Job: carry one planet gear in a planetary carrier and serve as the inner track for its needles.

Measure from the floor of the carrier's front hole. That hole is 14.3 mm across and 5 deep. The planet's window runs from 5 to 29.2 mm. The rear cheek follows, with a 14.8 mm through hole, as far as 34.1 mm. A bearing ring closes the way out at 35.1 mm. Inside the window are eighteen 3 mm needles, 21.8 long, and two thrust washers of 14.5 mm bore. The pin enters from the rear, through washers and needles that are already in place.

The planet pushes sideways with 2,660 N, or 5,320 N in an emergency stop, in both directions. The pin must not turn or rattle. We need 1,200 a year.

Needles rolling directly on the pin call for a hard, ground surface: 100Cr6, turned, hardened to 60 HRC and ground.

The pin is stepped. The front 29.4 mm is 14.32 mm across, so the track slides through the 14.8 mm rear hole without touching. Only the last stretch is tight. The head is 14.82 mm across and 5.5 long, stopping 0.2 mm short of the window so that it stays clear of the washer. Both ends then sit 0.02 mm tight in their holes. Each diameter starts with a slim lead-in, 0.2 mm deep and 1 long, to enter without shaving the carrier.

At 34.9 mm long, the pin has 0.2 mm between the hole's floor and the bearing ring, which lock it in without a clip.

With the whole stop load at mid-span and supports 29 mm apart, bending is 5,320 x 29 / 4 / 288 = 134 MPa, low for this steel.

The model, in FreeCAD:

```python
"""Planet pin.

z = 0 is the rear end of the head, and z points to the front: the floor of the front hole is at z = PIN_L.
REAR_BEARING_AT and GEARS_AT are places along the gearbox's output axis, counted forward from its flange face.
"""

import FreeCAD as App
import Part
from FreeCAD import Vector

PRESS = 0.02
EDGE = 0.5
PIN_LEAD = (0.2, 1)
PLANET_W = 22
PIN_D = 14.3
PIN_HEAD_D = 14.8
PIN_DEPTH = 5
END_PLAY = 0.2
THRUST_WASHER = (14.5, 26, 1)
REAR_BEARING_AT = -55
GEARS_AT = -37
WINDOW_H = PLANET_W + 2 * THRUST_WASHER[2] + END_PLAY
PIN_AT, PIN_END = REAR_BEARING_AT + END_PLAY, GEARS_AT + WINDOW_H / 2 + PIN_DEPTH  # shut in between the rear cone and the hole's floor
PIN_L, PIN_HEAD_L = PIN_END - PIN_AT, 5.5

wide, long = PIN_LEAD
pin_r = (PIN_D + PRESS) / 2
head_r = (PIN_HEAD_D + PRESS) / 2

# Contour as (radius, z), downward from the top
PIN_OUT = [
    (pin_r - wide, PIN_L),
    (pin_r, PIN_L - long),
    (pin_r, PIN_HEAD_L),  # the raceway clears the rear cheek
    (head_r - wide, PIN_HEAD_L),
    (head_r, PIN_HEAD_L - long),
    (head_r, EDGE),
    (head_r - EDGE, 0),
]

points = [Vector(r, 0, z) for r, z in [(0, 0), (0, PIN_L)] + PIN_OUT]
half = Part.Face(Part.makePolygon(points + points[:1]))
pin = half.revolve(Vector(0, 0, 0), Vector(0, 0, 1), 360)

result = pin
Part.show(result)
```
